A radio receiver of 1.5 kg has to be held upright at the front of a driverless vehicle, between two turning drums. Take as datum the midpoint of two M6 bolts, 56 mm apart, in the front skirt of a deck; the skirt is 140 mm wide and ends 16 mm below the datum. The receiver hangs on four rubber mounts with M5 studs, 86 mm to each side of the middle, at 39 and 123 mm above the datum. The drums start 75 mm to each side. Their axis lies 196 mm below the datum and 269 mm behind the skirt's front, and their surface has a radius of 300 mm; spikes stand out to 370 mm, beginning 116 mm to each side. Mud and stones ride on them. Allow for shocks of ten times the weight. Two a year, in rain and sun.

All six fixings lie in one plane, so a flat plate is enough. I use 4.76 mm aluminium 5052, laser cut and powder coated against the weather.

The upper part is 192 mm wide, to reach the mounts. Their studs come out 16 mm beyond the skirt's edge, so their nuts can be held from behind. Carried down at that width, the plate's lower corners would pass only 25 mm from the drums. So I neck it to 96 mm below the mounts. The neck runs down in the gap between the drums, with 27 mm free on each side, and the wide part passes 47 mm clear of their surface and 30 mm from the spikes.

A tenfold shock is about 147 N, acting 81 mm above the bolts. Across the neck, less its two 6.6 mm holes, that bends the plate at 11,900 / 313 = 38 MPa. Rounded corners of 6 mm help the coating only at the corners. The cut edges are drawn square, and powder lies thin on a sharp edge, so they must be broken by about 0.5 mm before coating.

The model, in FreeCAD:

```python
"""Receiver plate, seen from the front: y is up, and counts from the height of the drums' axis, 196 below the datum."""

import FreeCAD as App
import Part
from FreeCAD import Vector

SHEET_THICK = 4.76
CLEARANCE = {3: 3.4, 4: 4.5, 5: 5.5, 6: 6.6, 8: 9, 10: 11, 12: 13.5}
DECK_SKIRT = 180
RECEIVER_Z = 277
RECEIVER_EARS = [(x, z) for x in (-86, 86) for z in (-42, 42)]
RECEIVER_PLATE_W, RECEIVER_PLATE_TOP, RECEIVER_BOLT_X, RECEIVER_BOLT_Z = 192, 330, 28, 196


def holes(d, spots):
    """Round holes through the sheet, as cylinders to cut."""
    return [Part.makeCylinder(d / 2, SHEET_THICK + 2, Vector(x, y, -1)) for x, y in spots]


def both_ways(values):
    return [s * v for s in (-1, 1) for v in values]


half, neck, shoulder, foot = RECEIVER_PLATE_W / 2, RECEIVER_BOLT_X + 20, RECEIVER_Z - 55, DECK_SKIRT + 2
side = [(neck, foot), (neck, shoulder - 8), (half, shoulder), (half, RECEIVER_PLATE_TOP)]
points = [Vector(x, z, 0) for x, z in side + [(-x, z) for x, z in reversed(side)]]
outline = Part.Face(Part.makePolygon(points + points[:1]))
plate = outline.extrude(Vector(0, 0, SHEET_THICK))
corners = [e for e in plate.Edges if abs(e.Vertexes[0].Z - e.Vertexes[-1].Z) > SHEET_THICK / 2]
plate = plate.makeFillet(6, corners)
plate = plate.cut(
    holes(CLEARANCE[6], [(x, RECEIVER_BOLT_Z) for x in both_ways([RECEIVER_BOLT_X])])
    + holes(CLEARANCE[5], [(x, RECEIVER_Z + z) for x, z in RECEIVER_EARS])
)

result = plate
Part.show(result)
```
